A machine's sliding door has a long upright bar as its handle. We need the piece that holds the bar off the door, near each end.

Use the door's outer face as the datum. The bar is round, 22 mm in diameter, and its axis runs 54 mm in front of that face. A gloved hand must fit behind it. A horizontal stiffener on the door begins 27 mm to the right of the bar's axis; the piece may touch it but not overlap it. The stiffener is 40 mm high, level with the piece's middle, and lies from 3 to 33 mm in front of the door's face, on a 3 mm pad that begins 20 mm further right. The two pieces sit 932 mm apart.

Moving the door takes 40 N, sideways, at the bar. Coolant runs down the door, so there should be no crevices that cannot be painted or sealed. With two per machine, we need 50 a year.

The bar's axis at 54 mm leaves 43 mm between bar and door for a gloved hand. The block only has to keep that distance and carry little force: the whole 40 N on one block tilts it with 40 × 54 = 2.2 N m.

It is a solid piece of mild steel, 48 mm wide, 50 mm high and 50 mm deep. Across the 48 mm base the tilting moment is only 45 N at the welds. It extends 27 mm to the right, where it meets the stiffener without a gap, and 21 mm to the left.

The bar lies in a hollow of its own 22 mm diameter, 7 mm deep, in the front face. That locates it for welding and leaves most of it exposed, so both upright seams, and the curved ones at the block's top and bottom, can be reached and closed. A through hole would hide a crevice.

Left bare, the joint with the stiffener would take in coolant, and so would the slot behind the stiffener's end, 3 mm wide and 20 mm long, which runs up the door beside the block. So the block is welded to the door all round before the stiffener goes on, as its right seam can't be reached later. That seam lies in the 3 mm radius of the block's back edge and is kept flush with its side, clear of the stiffener. After painting, the slot is filled with coolant-resistant polyurethane sealant from above and below, and the joint is sealed along its front, top and bottom.

The block is milled from bar; its upright edges have a 3 mm radius under the hand.

CAD program (CadQuery, mm):

```python
"""Handle block, in the machine's coordinates: the door's outer face is y = -690, with its front toward -y.

x runs to the right, with the stiffener's end at x = 1130; z runs up from the block's middle.
"""

import cadquery as cq

DOOR_Y = -690
DOOR_ARM_X = (1130, 1614)
HANDLE_AT = (1103, -744)
HANDLE_D = 22

x0, y0 = 1082, HANDLE_AT[1] + 4

foot = (
    cq.Workplane("XY", origin=(x0, y0, 0))
    .box(DOOR_ARM_X[0] - x0, DOOR_Y - y0, 50, centered=(False, False, True))
    .edges("|Z")
    .fillet(3)  # at the back, it takes the upright seams to the door
)
handle = cq.Workplane("XY").moveTo(*HANDLE_AT).circle(HANDLE_D / 2).extrude(25, both=True)
foot = foot.cut(handle)

result = foot
```
